The sliding front door of a laboratory machine is a clear pane in a frame, 1712 mm wide and 913 mm high overall. Design the top and bottom member. One section should serve all four sides, so it must also suit the uprights.

Across the section, measure from the frame's outer edge and from its front face. The acrylic pane is 4.76 mm thick, weighs 8.1 kg, and its front lies 3.7 mm back. A handle of 0.67 kg is screwed to the pane. Corners are joined by flat L-shaped keys, 7.94 mm thick, with arms 17 mm wide and 80 mm long, set 3 mm in from the outer edge. On the uprights, sliders are held from behind by nuts 10.6 mm wide and 4 mm thick, centred 23 mm from the outer edge. The door's depth is limited to 20 mm. People lift it many times a day. 300 members a year, plus as many uprights.

Pane groove, key chamber and nut slot all run the full length, so an extrusion forms them in one pass. With the uprights, 600 lengths a year carry the die's cost. The bar is 6063 aluminium, 19 mm deep and 32 mm wide, powder coated in stock lengths, then cut to 1712 mm with a 45 degree mitre at each end. Coated after the cut, the chamber's mouths would lose most of the 0.1 mm a side that the adhesive needs.

The groove is 5.16 mm wide and 8 mm deep. The key chamber, 8.14 x 17.2 mm, leaves room for adhesive round the keys. The T-slot at the back is 11 mm wide inside with a 6 mm mouth; 2.4 mm of metal separates it from the chamber.

As the bottom member, the bar carries pane, handle and own weight, about 102 N. With a second moment of some 35,100 mm⁴ it would sag 2.8 mm if the pane lent no stiffness. The groove is deep enough to keep hold of the pane's top edge even then. The front edges are chamfered for the hand.

CAD program (CadQuery, mm):

```python
"""Door rail."""

import cadquery as cq


def about(middle, size):
    return middle - size / 2, middle + size / 2


P5 = 4.76
P8 = 7.94
PANE_T = P5
DOOR_HALF = 856
STILE_W, STILE_D, GROOVE_DEEP = 32, 19, 8
SLIDE_X = 833
KEY_IN = 3
KEY_W = 17


def block(xs, ys, zs):
    size = (xs[1] - xs[0], ys[1] - ys[0], zs[1] - zs[0])
    return cq.Workplane("XY").box(*size, centered=False).translate((xs[0], ys[0], zs[0]))


def door_member(length):
    """The frame's extrusion along x, mitred: outer edge on z = 0, inner edge at z = STILE_W, front on y = 0."""
    span, slot = about(0, length), DOOR_HALF - SLIDE_X
    mitred = (
        cq.Workplane("XZ")
        .polyline([(span[0], 0), (span[1], 0), (span[1] - STILE_W, STILE_W), (span[0] + STILE_W, STILE_W)])
        .close()
        .extrude(-STILE_D)
    )
    return (
        cq.Workplane("YZ", origin=(span[0], 0, 0))
        .polyline([(2, 0), (STILE_D, 0), (STILE_D, STILE_W), (1, STILE_W), (0, STILE_W - 1), (0, 2)])
        .close()
        .extrude(length)
        .cut(block(span, (3.5, 3.5 + PANE_T + 0.4), (STILE_W - GROOVE_DEEP, STILE_W)))  # groove for the pane
        .cut(block(span, (2, 2 + P8 + 0.2), (KEY_IN - 0.1, KEY_IN + KEY_W + 0.1)))  # chamber for the corner keys
        .cut(block(span, (12.5, 17), about(slot, 11)))  # T-slot
        .cut(block(span, (17, STILE_D), about(slot, 6)))
        .intersect(mitred)
    )


result = door_member(2 * DOOR_HALF)
```
